Below a 96-well filter plate, waste drips under suction into a shared compartment. This part must keep each well's outflow apart from its neighbours until it is well below the plate. One per machine, 300 a year.

Heights are from the compartment's sealing face.

- Pocket: 86.2 x 128.4 mm. At the middle of each short end is a finger slot 34 wide and 18 mm deep.
- Support: a frame at -46 mm, open over 73 x 112 mm apart from a low crossbar.
- Well outlets: 8 x 12 at 9 mm pitch, centred on the pocket. They end 2 mm above the face, and 1 mm lower under suction. They may stand 1 mm off centre.
- The plate slides sideways over this part, so nothing may rise above the face.
- Wetted by salt buffers and ethanol. Users lift it straight out by hand and rinse it.

Polypropylene stands up to the buffers and ethanol, and at about 290 g the block is easy to lift. A mould for such a thick part would not pay at 300 a year, so it is milled from solid and drilled row by row.

The outline is the standard 85.48 x 127.76 mm plate base, which drops into the pocket with about 0.3 mm a side. Height is 45 mm. From the support at -46 the top lies at -1 mm, so the sliding plate clears it, yet the outlets end only 3 mm above.

Each passage is 7 mm across. With an outlet 1 mm off centre, 2.5 mm remains from its axis to the nearest wall. The web between passages is 2 mm; an 8 mm bore would halve it.

Each short end has a shallow round bite, 30 mm wide and 4 mm deep. It faces the pocket's finger slot and gives finger and thumb a hold.

The part in FreeCAD (millimetres):

```python
"""Channeling block. z = 0 is its underside, 46 mm below the compartment's sealing face."""

import FreeCAD as App
import Part
from FreeCAD import Vector

PITCH = 9
SBS = (85.48, 127.76)
CHANNELS_H = 45
CHANNEL_D = 7


def both(v):
    return -v, v


def disc(places, d):
    return [Part.makeCylinder(d / 2, CHANNELS_H, Vector(x, y, 0)) for x, y in places]


channels = Part.makeBox(SBS[0], SBS[1], CHANNELS_H, Vector(-SBS[0] / 2, -SBS[1] / 2, 0))
corners = [e for e in channels.Edges if e.BoundBox.ZLength > CHANNELS_H / 2]
channels = channels.makeFillet(3.2, corners)

wells = [((i - 3.5) * PITCH, (j - 5.5) * PITCH) for i in range(8) for j in range(12)]
cuts = disc(wells, CHANNEL_D)  # wells 96
cuts += disc([(0, y) for y in both(SBS[1] / 2 + 26)], 60)  # for finger and thumb
channels = channels.cut(cuts)

result = channels
Part.show(result)
```
